- Carries both swinging arms of a cross trainer at the mast.
- Datum: machine centre line.
- Mast: a fixed cross tube, 126 mm long, with a 20 mm bore.
- Arms: on each side a sleeve runs on this part, 122 mm long over its bush flanges, with a bore of 20.05 mm. Each needs about 1 mm of end play in all and must not come off.
- Load: each arm pulls down with up to 750 N, 146 mm from the datum.
- Motion: the arms rock through 26 degrees, about once a second, for years.
- Sweat may reach the ends. The owner fits it at home with hand tools.
- One per machine, 30,000 a year.

One straight rod through the mast serves both arms, and the owner can simply push it in. Its length is the sum of what it carries: 126 + 2 x 122 + 2 x 1 = 372 mm.

The load hangs 83 mm outside the cross tube, so the rod sees 750 x 83 = 62 N m. At 19.9 mm diameter that is about 81 MPa, comfortable for C45.

The diameter leaves 0.15 mm of running play in the bushes and 0.1 mm in the cross tube. Bright bar is sawn and ground centreless over its whole length, because the bushes need a smooth, round surface.

Each end is tapped M8, 20 mm deep, so a screw and a large washer can hold the sleeve on. The tapped ends lie well outside the most stressed section. The rod is blackened, as paint would use up the play. Blackening holds off sweat only while it is oily, so the rod is oiled after it, and its ends are greased when the arms go on. The screws are held by thread lock, which fails on oily threads, so a plastic plug is pressed into each tapped hole before the oiling and pulled out only when the screw goes in.

The model, in CadQuery:

```python
"""Swing axle."""

import cadquery as cq

PLAY = 0.5  # beside each bush flange
AXLE_D = 19.9
FLANGE_T = 2
CROSS_TUBE = 126
TOP_SLEEVE = 118

AXLE_END = CROSS_TUBE / 2 + TOP_SLEEVE + 2 * FLANGE_T + 2 * PLAY

result = cq.Workplane("YZ").circle(AXLE_D / 2).extrude(AXLE_END, both=True)

for end in (">X", "<X"):
    result = (
        result
        .faces(end).workplane().hole(8, 20)
        .faces(end).workplane().hole(6.8, 20 + 5)
    )
```
